- Holds a ball screw's thrust bearings and its motor in line, round the coupling. Datum: rail joint at x = 0, housing towards -x; z from the bed; screw axis at z = 22.
- Rail: four M3 x 20 screws at y = ±26.5, z = 4.5 and 16.5; two 3 mm dowels at y = ±15, z = 3.7, standing out 4.
- Bearings: 22 outside, from x = -1 to -15. A cover clamps them with four M3 on a 33 circle, 30 degrees off level.
- Locknut: 16.5 round, to x = -24, turned with a 13 spanner.
- Coupling: 20 across, tightened from above or either side.
- Motor flange: 42 square, at x = -59, with a 27.96 spigot 2 long and four M3 on a 39 circle, 30 degrees off level. Rail screws must turn with the motor on.
- Cover strip: two M3 on top, 25 apart, at x = -6.5.
- 540 N thrust, 0.95 N m; about 3.3 kN towards -x in a crash.
- Room: 66 wide, tooling passes at z = 47.
- 1,200 a year.

Bearing seat, joint face and dowel holes decide whether the screw runs true, so they are cut last, in one holding. The rest is milled from a 6061-T6 billet, one side per set-up.

The piece is two walls, 17.5 thick at the bearings and 9.5 at the motor. A floor and two top bars of 8.5 x 9.5 join them, which leaves windows 32 long above and on both sides for the coupling key and the spanner.

The 22 seat is 15 deep and ends in a shoulder with a 17 bore. The shoulder backs the outer rings, and the locknut's rim turns in the bore with a gap of 0.25.

Side recesses, 8.5 deep and 35.5 long, let in the M3 x 20 screws, 23 long with their heads. Holes of 4 in the motor wall line up with them for a straight driver, outside the 42 square flange.

The underside stands 0.5 off the bed, so the rail alone sets the height. The top is at 43.5, below the tooling.

The model, in FreeCAD:

```python
"""Motor housing."""

from math import cos, radians, sin, tan
import FreeCAD as App
import Part
from FreeCAD import Vector

AXIS_Z = 22
EDGE = 0.5
LEAD_IN = 0.3
M2_5, M3, M4, M5 = 2.5, 3, 4, 5
PITCH = {M2_5: 0.45, M3: 0.5, M4: 0.7, M5: 0.8}
CLEARANCE = {M2_5: 2.9, M3: 3.4, M5: 5.5}
RAIL_W = 60
END_SCREW_Y = 26.5
END_SCREW_Z = (4.5, 16.5)
DOWEL_D = 3
DOWEL_Y = 15
DOWEL_Z = 3.7
DOWEL_DEPTH = 6
DOWEL_PLAY = 0.01  # in the end pieces
DOWEL_DRILL, REAMER_RUN_OUT = 2.9, 0.5
JOURNAL_D = 8
FIXED_BEARING = (JOURNAL_D, 22, 7)  # 708A, a matched and opposed pair
COLLAR_WAY_D = 17
FIXED_X = -1
COVER_CIRCLE, COVER_ANGLE, COVER_SCREW_DEPTH = 33, 30, 8
SUPPORT_H, SUPPORT_EDGE = 43, 0.8
HOUSING_L, BEARING_WALL, MOTOR_WALL = 59, 17.5, 9.5
WINDOW_W, WINDOW_R, WINDOW_TOP, WINDOW_FLOOR, SIDE_WINDOW_R = 43, 4, 34, 10, 5
RECESS_FROM, RECESS_R = 14, 3.5
COUPLING_BORE = 28
ACCESS_D = 4  # through the motor wall, for a straight driver on the rail screws
STRIP_X, STRIP_PITCH, STRIP_DEPTH = 6.5, 25, 6  # M3 for an optional cover strip
FLANGE_CIRCLE = 39
FLANGE_ANGLE = 30
FIXED_SEAT = 2 * FIXED_BEARING[2] - FIXED_X
SIDES = (1, -1)
END_SCREWS = [(s * END_SCREW_Y, z) for s in SIDES for z in END_SCREW_Z]
DOWELS = [(s * DOWEL_Y, DOWEL_Z) for s in SIDES]
X, Y, Z = Vector(1, 0, 0), Vector(0, 1, 0), Vector(0, 0, 1)


def four_holes(circle, angle):
    """Four places (y, z) on a circle about the screw, at an angle above and below the level."""
    return [(a * circle / 2 * cos(radians(angle)), AXIS_Z + b * circle / 2 * sin(radians(angle))) for a in SIDES for b in SIDES]


COVER_SCREWS = four_holes(COVER_CIRCLE, COVER_ANGLE)
FLANGE_SCREWS = four_holes(FLANGE_CIRCLE, FLANGE_ANGLE)
CENTRE = [(0, AXIS_Z)]


def facing(x, way, places=CENTRE):
    """Placements at the places (y, z) of a face at x that looks along the screw, one way or the other."""
    return [App.Placement(Vector(x, y, z), App.Rotation(Z, X * way)) for y, z in places]


def drill_depth(size, depth):
    """How deep the tap drill goes for a blind thread."""
    return depth + 2.5 * PITCH[size]


def hole(d, depth):
    """A plain cylinder from the origin down."""
    return Part.makeCylinder(d / 2, depth, Vector(0, 0, 0), -Z)


def drilled_hole(d, depth):
    """A blind hole that ends in the drill's point."""
    point = Part.makeCone(d / 2, 0, d / 2 / tan(radians(59)), Vector(0, 0, -depth), -Z)
    return hole(d, depth).fuse(point)


def tapped_hole(size, depth):
    return drilled_hole(size - PITCH[size], drill_depth(size, depth)).fuse(hole(size, depth))


def seat(d, depth, lead_in=LEAD_IN):
    """A flat-bottomed bore with a lead-in chamfer."""
    return hole(d, depth).fuse(Part.makeCone(d / 2 + lead_in, d / 2, lead_in, Vector(0, 0, 0), -Z))


def dowel_hole(d):
    return seat(d, DOWEL_DEPTH).fuse(drilled_hole(DOWEL_DRILL, DOWEL_DEPTH + REAMER_RUN_OUT))


def edges_along(box, axis):
    """The edges of a box that are parallel to an axis."""
    return [e for e in box.Edges if abs(e.tangentAt(e.FirstParameter).dot(axis)) > 0.99]


top = AXIS_Z + SUPPORT_H / 2
window_l = HOUSING_L - BEARING_WALL - MOTOR_WALL
window_x = -BEARING_WALL - window_l / 2
recess_l = HOUSING_L - RECESS_FROM - MOTOR_WALL

housing = Part.makeBox(HOUSING_L, RAIL_W, SUPPORT_H, Vector(-HOUSING_L, -RAIL_W / 2, top - SUPPORT_H))
housing = housing.makeChamfer(SUPPORT_EDGE, housing.Edges)

# three windows to reach the coupling
window_bottom = WINDOW_TOP - SIDE_WINDOW_R
window = Part.makeBox(window_l, WINDOW_W, top - window_bottom,
                      Vector(window_x - window_l / 2, -WINDOW_W / 2, window_bottom))
window = window.makeFillet(WINDOW_R, edges_along(window, Z))
housing = housing.cut(window).removeSplitter()
rim = [e for e in housing.Edges
       if abs(e.CenterOfMass.z - top) < 0.01
       and abs(e.CenterOfMass.x - window_x) < window_l / 2 + 0.1
       and abs(e.CenterOfMass.y) < WINDOW_W / 2 + 0.1]
housing = housing.makeChamfer(EDGE, rim)
side_window = Part.makeBox(window_l, 2 * RAIL_W, WINDOW_TOP - WINDOW_FLOOR,
                           Vector(window_x - window_l / 2, -RAIL_W, WINDOW_FLOOR))
side_window = side_window.makeFillet(SIDE_WINDOW_R, edges_along(side_window, Y))
housing = housing.cut(side_window).removeSplitter()

# side recesses for the rail screws
recess = Part.makeBox(recess_l, RAIL_W / 2, WINDOW_TOP, Vector(-RECESS_FROM - recess_l, WINDOW_W / 2, 0))
recess = recess.makeFillet(RECESS_R, [e for e in edges_along(recess, Y) if e.CenterOfMass.z > WINDOW_TOP / 2])
housing = housing.cut(recess)
housing = housing.cut(recess.mirror(Vector(0, 0, 0), Y)).removeSplitter()

strip_screws = [App.Placement(Vector(-STRIP_X, s * STRIP_PITCH / 2, top), App.Rotation()) for s in SIDES]
for tool, places in (
    (seat(COUPLING_BORE, HOUSING_L - BEARING_WALL, EDGE), facing(-HOUSING_L, -1)),
    (hole(M3, MOTOR_WALL + 2 * SIDE_WINDOW_R), facing(-HOUSING_L - SIDE_WINDOW_R, -1, FLANGE_SCREWS)),
    (hole(ACCESS_D, MOTOR_WALL), facing(-HOUSING_L, -1, END_SCREWS)),
    (seat(FIXED_BEARING[1], FIXED_SEAT), facing(0, 1)),
    (hole(COLLAR_WAY_D, BEARING_WALL), facing(0, 1)),
    (tapped_hole(M3, COVER_SCREW_DEPTH), facing(0, 1, COVER_SCREWS)),
    (hole(CLEARANCE[M3], RECESS_FROM), facing(0, 1, END_SCREWS)),
    (dowel_hole(DOWEL_D + DOWEL_PLAY), facing(0, 1, DOWELS)),
    (tapped_hole(M3, STRIP_DEPTH), strip_screws),
):
    for place in places:
        housing = housing.cut(tool.transformed(place.toMatrix()))

result = housing.removeSplitter()
Part.show(result)
```
